A model crawler that slips off a rock often lands on its flank, between the wheels. We need a bar for the left side that takes the scrape and keeps rocks off the electronics tray above. Take the ground midway between the axles as datum, x rearward, y negative to the left. The tray's underside is at z = 110 and its edge at y = -96; it has slots for M3 screws from above, through a 2.2 mm floor, at x = -66 and 42, y = -86. The tyres stand at x = ±114, come a few millimetres closer as the axles move, and reach out to y = -140. The front ones also steer, and their shoulders sweep 81 mm round kingpins at x = -180, y = -85. Half the loaded car's weight, 25 N, can push up anywhere on the bar. It is used in mud and water, and 4,000 are made a year.

The bar has to lie outside and below the tray to meet the rock first. It runs from x = -100 to 105, at y = -114 to -126, with its top at z = 98. That is about as far as the tyres allow. With the left wheel fully up and the right one fully down, the front axle shifts about 8 mm to the left; a front end at x = -104 would then be only 80 mm from the kingpin, and the steered tyre would rub it by about 1 mm. At x = -100 the end is 84 mm away, and clears the tyre by 3 mm. Two arms, 9 mm wide, slope up from it and lie flat under the tray, so an upward push presses on the floor. At an arm, 25 N also levers 25 x 27 / 7 = 96 N onto its screw. At the bar's rear end it pushes on the rear arm with 25 x 171 / 108 = 39.6 N, as the bar's front tips down and the front arm has to hold it up, and the screw at the rear arm takes 39.6 x 27 / 7 = 153 N. An M3 thread formed through 6 mm of this nylon holds several times that.

The worst place is the rear end, 58 mm beyond its arm: 25 x 58 = 1.45 N m, or about 60 MPa in the bar. Damp glass-filled nylon takes about 110, and a worn bar is replaced after two screws.

It is injection moulded and parted along the underside. The bar is 12 x 5 mm, and two recesses, 2 mm deep, keep its top from being a thick solid strip. The screws form their threads in 2.4 mm holes that go right through the arms, so no slides are needed.

The model, in CadQuery:

```python
"""Left step."""

import cadquery as cq

DRAFT = 0.75
PILOT = {2: 1.6, 2.5: 2.0, 3: 2.4}  # holes in which a screw forms its thread
TRAY_Y = 96
TRAY_Z = 110
STEP_X, STEP_Y, STEP_Z, STEP_ARMS_X, STEP_SCREW_Y = (-100, 105), (114, 126), 98, (-66, 42), 86  # the front end clears the steered tyre when the axle tilts


def drafted(x0, x1, y0, y1, r, z, height, draft):
    """A rounded rectangle extruded from z over height. It narrows away from z."""
    profile = cq.Sketch().rect(x1 - x0, y1 - y0).vertices().fillet(r)
    return (
        cq.Workplane("XY", origin=((x0 + x1) / 2, (y0 + y1) / 2, z))
        .placeSketch(profile)
        .extrude(height, taper=draft)
    )


def make_right_step():
    (front, back), (inner, outer), low = STEP_X, STEP_Y, STEP_Z - 5
    step = drafted(front, back, inner, outer, 1.5, low, STEP_Z - low, 8)
    side = (
        cq.Workplane("YZ")
        .polyline([
            (STEP_SCREW_Y - 7, TRAY_Z - 6),
            (TRAY_Y - 4, TRAY_Z - 6),
            (inner - 1, low),
            (inner + 3, low),
            (inner + 3, STEP_Z),
            (inner, STEP_Z),
            (TRAY_Y - 3, TRAY_Z),
            (STEP_SCREW_Y - 6.8, TRAY_Z),
        ])
        .close()
        .extrude(200, both=True)
    )
    for x in STEP_ARMS_X:
        arm = (
            cq.Workplane("XY", origin=(x, 100, low))
            .rect(9, 80)
            .extrude(TRAY_Z + 1 - low, taper=DRAFT)
            .intersect(side)
        )
        step = step.union(arm)
    for x0, x1 in ((front + 4, -14), (-8, back - 6)):
        step = step.cut(drafted(x0, x1, inner + 2.6, outer - 2.6, 1, STEP_Z, -2, 20))
    screws = (
        cq.Workplane("XY", origin=(0, 0, TRAY_Z - 6))
        .pushPoints([(x, STEP_SCREW_Y) for x in STEP_ARMS_X])
        .circle(PILOT[3] / 2)
        .extrude(6)
    )
    return step.cut(screws)


def make_left_step():
    return make_right_step().mirror("XZ")


result = make_left_step()
```
